This part closes the open end of a gripper's air cylinder and stops its piston. Depths are from the cylinder's end face.

- The bore is 54 mm wide to 8.6 mm deep, narrows over a cone at 30 degrees to its axis, and is 52 mm wide from there to 19.3 mm.
- A 54 × 2 circlip holds the part; the clip's inner face lies 6.5 mm deep.
- The piston must stop with its flat underside 15.4 mm deep. That underside is 44.9 mm across, with a 20 mm recess in its middle.
- Air enters by a 3.5 mm hole in the wall, centred 17 mm deep, and must get under the stopped piston.
- Air at 7 bar pushes outward with 1.5 kN; the piston lands with up to 1.55 kN behind it.
- It must seal, come out for service without a press, and stay inside the end face.
- 300 a year.

Everything here is round, so the cap is turned from 6061-T6 bar and anodised.

It seals in the 52 mm bore, clear of the circlip's groove. An O-ring with 2 mm cord sits in a groove 48.8 mm across, which leaves it 1.6 mm, a squeeze of 20%. The 53.9 mm flange rests on the circlip.

The rim ends 14.5 mm deep, just short of the air hole's edge at 15.25 mm. Only a 28 mm boss rises 0.9 mm further, to the stop at 15.4 mm. It meets the piston outside its recess, on about 276 mm², so 1.55 kN gives under 6 MPa. The step round the boss lets air spread under the stopped piston.

On the outer side a hub, 16 mm across and 5 mm long, gives soft jaws a hold for the second turning. It ends 1.5 mm inside the end face. An M5 thread in it takes a screw to draw the cap out.

CAD program (OpenSCAD, mm):

```openscad
// Cap. Its flange's face on the circlip is z = 0, 6.5 mm deep in the cylinder; z points into the cylinder.

$fn = 180;
eps = 0.01;

PITCH = [[3, 0.5], [4, 0.7], [5, 0.8], [6, 1], [8, 1.25], [10, 1.5]];
TAP_DRILL = [[3, 2.5], [4, 3.3], [5, 4.2], [6, 5], [8, 6.8], [10, 8.5]];
RUN_OUT = 3;  // pitches of drilled hole under a blind thread
EDGE = 0.5;  // broken edges and lead-ins
FINE_EDGE = 0.3;
RELIEF_D = 52;
MOUTH_D = 54;
SEAL_LEAD = 30;  // degrees to the axis of the bore's cone, which the cap's own cone follows
CAP_D = MOUTH_D - 0.1;
CAP_FLANGE_H = 2;
CAP_RIM_D = RELIEF_D - 0.1;
CAP_RIM_H = 8;
CAP_H = 8.9;
CAP_BOSS_D = 28;  // stops the piston
CAP_HUB_D = 16;  // a hub to hold it by, and a thread to draw it out
CAP_HUB_L = 5;
CAP_M = 5;
CAP_THREAD_L = 7.5;
CAP_GROOVE_D = 48.8;
CAP_GROOVE_W = 2.7;
CAP_GROOVE_Z = 4.1;
CAP_CONE_L = (CAP_D - CAP_RIM_D) / 2 / tan(SEAL_LEAD);

function pilot_depth(size, thread_length) = thread_length + RUN_OUT * lookup(size, PITCH);

module profile() {
    difference() {
        polygon([
            [0, -CAP_HUB_L],
            [CAP_HUB_D / 2 - EDGE, -CAP_HUB_L],
            [CAP_HUB_D / 2, EDGE - CAP_HUB_L],
            [CAP_HUB_D / 2, 0],
            [CAP_D / 2 - EDGE, 0],
            [CAP_D / 2, EDGE],
            [CAP_D / 2, CAP_FLANGE_H],
            [CAP_RIM_D / 2, CAP_FLANGE_H + CAP_CONE_L],
            [CAP_RIM_D / 2, CAP_RIM_H - FINE_EDGE],
            [CAP_RIM_D / 2 - FINE_EDGE, CAP_RIM_H],
            [CAP_BOSS_D / 2, CAP_RIM_H],
            [CAP_BOSS_D / 2, CAP_H - FINE_EDGE],
            [CAP_BOSS_D / 2 - FINE_EDGE, CAP_H],
            [0, CAP_H]
        ]);
        translate([CAP_GROOVE_D / 2, CAP_GROOVE_Z])
            square([CAP_D / 2, CAP_GROOVE_W]);
    }
}

module threaded_hole(size, thread_length) {
    translate([0, 0, -eps])
        cylinder(d = size, h = thread_length + eps);
    translate([0, 0, -eps])
        cylinder(d = lookup(size, TAP_DRILL), h = pilot_depth(size, thread_length) + eps);
}

module cap() {
    difference() {
        rotate_extrude()
            profile();
        translate([0, 0, -CAP_HUB_L])
            threaded_hole(CAP_M, CAP_THREAD_L);
    }
}

cap();
```
